A cable terminal block hangs on a breaker by three of these current bars, each carrying 65 A, so 300,000 are needed a year. Measured up from the lower tips and forward from the front face at the breaker, its terminal takes a fork 8.4 mm wide and at most 2 mm thick, with a 4.2 x 7 mm slot, a 6.2 mm neck from 9.5 mm up, and straight to 12.5 mm; a screw with a 4 mm flat tip presses 2.5 kN on the bar's front, 26 mm up and 15 mm forward, against a cable behind it. The clamp's frame surrounds the bar there, from 21.25 to 30.75 mm up, with room 8.8 mm wide and 2.5 mm deep, and the body grips the top end from 31 to 32.2 mm. A cup in the body carries the bar 17.75 mm up, and the notch behind it, from 4.05 mm forward, takes only the neck. The cable's end needs a stop below the frame, and a 150 N push on the screw is shared by the three bars.

The neck decides the thickness. Each bar takes 50 N at a lever of 16.7 mm, so 2 mm strip sees 50 x 16.7 / 4.13 = 202 MPa, under the 250 at which copper of temper R290 yields. Strip of 1.5 mm would bend. The neck's 12.4 mm² then carries 5.2 A/mm².

One strip of ETP copper, stamped and bent in a progressive die, makes pad, web, neck and fork without a joint. The web bridges the 15 mm offset, and its top, 19.75 mm up, is the cable's stop under the frame. Both bends have a 2.5 mm inner radius, and the lower one ends about 15 mm up, so the part in the terminal is straight.

The pad is 8.4 mm wide, which leaves 0.2 mm a side in the frame. Four grooves, 0.2 mm deep, are coined across its back to key the strands. The prongs are 2.1 mm wide, just over the thickness, so the slot can be punched.

CAD program (CadQuery, mm):

```python
"""Conductor. z = 0 lies 19 mm above the fork's tips; y runs back, with the fork's front face at 34.5."""

import cadquery as cq

SEAM = 19  # above the fork tips
FIT = 0.15  # round a conductor in its seats
PLAY = 0.2  # round a clamp's frame, a screw head or a neck
SCREW_L = 13
HEAD_H = 3.5
HEAD_Y = 3
COPPER, BEND_R = 2, 2.5  # strip of temper R290, and its inner radius
FORK_W, FORK_H, FORK_SLOT_W, FORK_SLOT_H = 8.4, 7.8, 4.2, 7
NECK_W, TIP_R, SHOULDER_R = 6.2, 0.9, 1
SHOULDER = (FORK_W - NECK_W) / 2
PAD_W, PAD_END_R = FORK_W, 0.5  # pad and web
WEB_Z = -1.25  # the web's underside: it lies close under the clamp's frame, and stops a cable that is stripped 12
PAD_Y = HEAD_Y + HEAD_H + SCREW_L
PAD_BACK = PAD_Y + COPPER
OPENING = 8.2
GROOVE_W = 0.6
GROOVE_DEPTH = 0.2
GROOVE_PITCH = 1.5
PAD_GROOVE_L = 7.5
PAD_GROOVES = [n * GROOVE_PITCH for n in (-1.5, -0.5, 0.5, 1.5)]  # above the screw's axis
STEEL = 1.8
CAGE_Y = PAD_BACK + OPENING  # when open
HEIGHT = 14
END_WALL = 2.8
ROOF = 2
SEAT_DEPTH = 1.2
AXIS = HEIGHT / 2
CEILING = HEIGHT - ROOF
PAD_TOP = CEILING + SEAT_DEPTH
POCKET_BACK = CAGE_Y + STEEL + PLAY
DEPTH = POCKET_BACK + END_WALL
FORK_Y, FORK_BACK = DEPTH, DEPTH + COPPER  # just behind the body
STEP_H = 2.5
SKIRT_H = 6.5
BASE_WALL = 1.25
HOOD_BACK = FORK_BACK + FIT + BASE_WALL
CUP_BACK = POCKET_BACK - BASE_WALL
NECK_Y = CUP_BACK - FIT


def grooves(part, jaw, length, heights):
    """Coins grooves across the jaw that lies in this workplane, whose normal points into the part."""
    lines = jaw.pushPoints([(0, height) for height in heights]).rect(length, GROOVE_W)
    return part.cut(lines.extrude(GROOVE_DEPTH, taper=30))


# Side view: pad, web and fork; the last bend lies wholly above the straight part that the terminal needs
web_top = WEB_Z + COPPER
near = cq.selectors.NearestToPointSelector
conductor = (
    cq.Workplane("YZ")
    .polyline([
        (PAD_Y, PAD_TOP), (PAD_Y, WEB_Z), (FORK_Y, WEB_Z), (FORK_Y, -SEAM),
        (FORK_BACK, -SEAM), (FORK_BACK, web_top), (PAD_BACK, web_top), (PAD_BACK, PAD_TOP),
    ])
    .close()
    .extrude(PAD_W / 2, both=True)
    .edges(near((0, PAD_BACK, web_top)) + near((0, FORK_Y, WEB_Z)))
    .fillet(BEND_R)
    .edges(near((0, PAD_Y, WEB_Z)) + near((0, FORK_BACK, web_top)))
    .fillet(BEND_R + COPPER)
)

# Plan: the web narrows to the neck where it leaves its cup
side = (
    cq.Workplane("XY", origin=(0, 0, PAD_TOP))
    .polyline([(PAD_W / 2, NECK_Y - SHOULDER), (PAD_W / 2, HOOD_BACK), (NECK_W / 2, HOOD_BACK), (NECK_W / 2, NECK_Y)])
    .close()
    .extrude(-(PAD_TOP + SKIRT_H))
)
conductor = conductor.cut(side).cut(side.mirror("YZ"))

# Front view: pad, neck, shoulders and prongs
half = [(FORK_W / 2, -SEAM), (FORK_W / 2, FORK_H - SEAM), (NECK_W / 2, FORK_H + SHOULDER - SEAM),
        (NECK_W / 2, -STEP_H), (PAD_W / 2, -STEP_H), (PAD_W / 2, PAD_TOP)]
slot = (
    cq.Workplane("XZ")
    .center(0, -SEAM)
    .slot2D(2 * FORK_SLOT_H, FORK_SLOT_W, 90)
    .extrude(-HOOD_BACK)
)
front = (
    cq.Workplane("XZ")
    .polyline(half + [(-x, z) for x, z in reversed(half)])
    .close()
    .extrude(-HOOD_BACK)
    .edges("|Y")
    .filter(lambda e: FIT - SEAM < e.Center().z < -SKIRT_H)
    .fillet(SHOULDER_R)
    .edges("|Y").edges(">Z")
    .fillet(PAD_END_R)
    .cut(slot)
    .edges("|Y").edges("<Z")
    .fillet(TIP_R)
)
conductor = conductor.intersect(front)
conductor = grooves(conductor, cq.Workplane("XZ", origin=(0, PAD_BACK, AXIS)), PAD_GROOVE_L, PAD_GROOVES)

result = conductor
```
